In a vacuum gripper frame this rail carries a row of three cup stations and ties the cross rails together. Datum: the rail's middle, x along it.

- Cross rails run at right angles: below at x = -50 and +28 mm, on top at x = ±201 mm. They meet it in connectors 42 mm square, with channels 25.2 mm wide and M4 nut bars 10 x 5 mm in section.
- Stations bolt on top anywhere along the rail, through nut bars 36 x 10 x 5 mm.
- The middle station's nut must stay within 16 mm of x = -11 mm, or its stem hits a cross rail.
- 6 mm vacuum tube should lie along the rail without standing out.
- Worst station, set out to x = 162 mm: 20 N upwards and 10 N sideways, 172 mm above the rail and 85 mm to one side of its axis.
- 300 a year, in small lots.

Stations that bolt on anywhere call for a continuous slot, and a stock 25 mm slotted extrusion in 6063-T6 has one in each side. It fits the connectors' channels with 0.2 mm to spare. The slot's 6.2 mm mouth swallows the tube, and its 10.6 mm inside takes the nut bars.

The rail is sawn to 444 mm, flush with the outer edges of the end connectors, and anodised.

The only other machining limits the middle station. Two M3 holes in the top slot's floor, at x = -47.75 and +25.75 mm, take screws with 5.5 mm heads, which stop the 36 mm nut after 16 mm each way. Each thread passes through both walls of the core, 1.7 mm apiece.

Bending is slight: 20 N x 134 mm plus 10 N x 184 mm, over about 1,200 mm³, is under 4 MPa. Twist asks more of a slotted section: 20 N x 85 mm plus 10 N x 184 mm is 3,540 N mm. Even if the 7.6 mm square core took all of it, without the four corners, the shear would be about 40 MPa, and 6063-T6 yields in shear at about 100 MPa.

The part in FreeCAD (millimetres):

```python
"""Side rail."""

from math import radians, sin
import FreeCAD as App
import Part
from FreeCAD import Vector

M3 = (3, 0.5, 2.5)
M5 = (5, 0.8, 4.2)
RAIL, RAIL_EDGE = 25, 1.5
SLOT_MOUTH, SLOT_LIP = 6.2, 2
SLOT_WIDTH, SLOT_DEPTH, RAIL_WEB = 10.6, 8.7, 1.6  # room for a 10 x 5 nut bar and a screw's tip
SLOT_FLOOR = RAIL / 2 - SLOT_DEPTH
RAIL_CORE, RAIL_VOID, VOID_PITCH = 4.2, 4.5, 17.8  # core hole and four corner voids
CONNECTOR = 42
FRONT_Y, BACK_Y = -190, 212
CENTRE_Y = 39
SIDE_Y, SIDE_LENGTH = (FRONT_Y + BACK_Y) / 2, BACK_Y - FRONT_Y + CONNECTOR
CLAMP_BORE = 20
SLOT_PITCH = 12.5
BRACKET_NUT = (36, SLOT_PITCH, M5)
MIDDLE_TRAVEL = CENTRE_Y - (RAIL + CLAMP_BORE) / 2 - 0.5
LIMIT_HEAD, LIMIT_SEAT = 5.5, 5.8
LIMIT_X = [end * (MIDDLE_TRAVEL + (BRACKET_NUT[0] + LIMIT_HEAD) / 2) - SIDE_Y for end in (-1, 1)]  # from the rail's middle


def rail(length):
    lip = RAIL / 2 - SLOT_LIP
    web = RAIL_WEB * sin(radians(45))
    side = [(RAIL / 2, SLOT_MOUTH / 2), (lip, SLOT_MOUTH / 2), (lip, SLOT_WIDTH / 2), (SLOT_WIDTH / 2 + web, SLOT_WIDTH / 2), (SLOT_FLOOR, SLOT_FLOOR - web)]

    # one corner and one slot, repeated at each quarter turn
    quarter = [(RAIL / 2, -RAIL / 2)] + [(x, -y) for x, y in side] + side[::-1]
    points = []
    for _ in range(4):
        points += [Vector(-length / 2, x, y) for x, y in quarter]
        quarter = [(-y, x) for x, y in quarter]
    outline = Part.makePolygon(points + points[:1])
    body = Part.Face(outline).extrude(Vector(length, 0, 0))

    def long_edges(shape):
        """The edges along the rail, each with its smaller and larger distance from the middle planes."""
        for e in shape.Edges:
            if abs(e.BoundBox.XLength - length) < 0.01:
                c = e.CenterOfMass
                yield e, min(abs(c.y), abs(c.z)), max(abs(c.y), abs(c.z))

    body = body.makeFillet(RAIL_EDGE, [e for e, near, far in long_edges(body) if near > lip + 0.01])
    body = body.makeFillet(0.5, [e for e, near, far in long_edges(body) if abs(near - SLOT_MOUTH / 2) < 0.01 and far > lip + 0.01])

    holes = [Part.makeCylinder(RAIL_CORE / 2, length, Vector(-length / 2, 0, 0), Vector(1, 0, 0))]
    for y in (-VOID_PITCH / 2, VOID_PITCH / 2):
        for z in (-VOID_PITCH / 2, VOID_PITCH / 2):
            holes.append(Part.makeCylinder(RAIL_VOID / 2, length, Vector(-length / 2, y, z), Vector(1, 0, 0)))
    return body.cut(holes)


part = rail(SIDE_LENGTH)
for x in LIMIT_X:
    part = part.cut(Part.makeCylinder(LIMIT_SEAT / 2, SLOT_DEPTH, Vector(x, 0, SLOT_FLOOR)))
    part = part.cut(Part.makeCylinder(M3[0] / 2, 2 * SLOT_FLOOR, Vector(x, 0, -SLOT_FLOOR)))

result = part
Part.show(result)
```
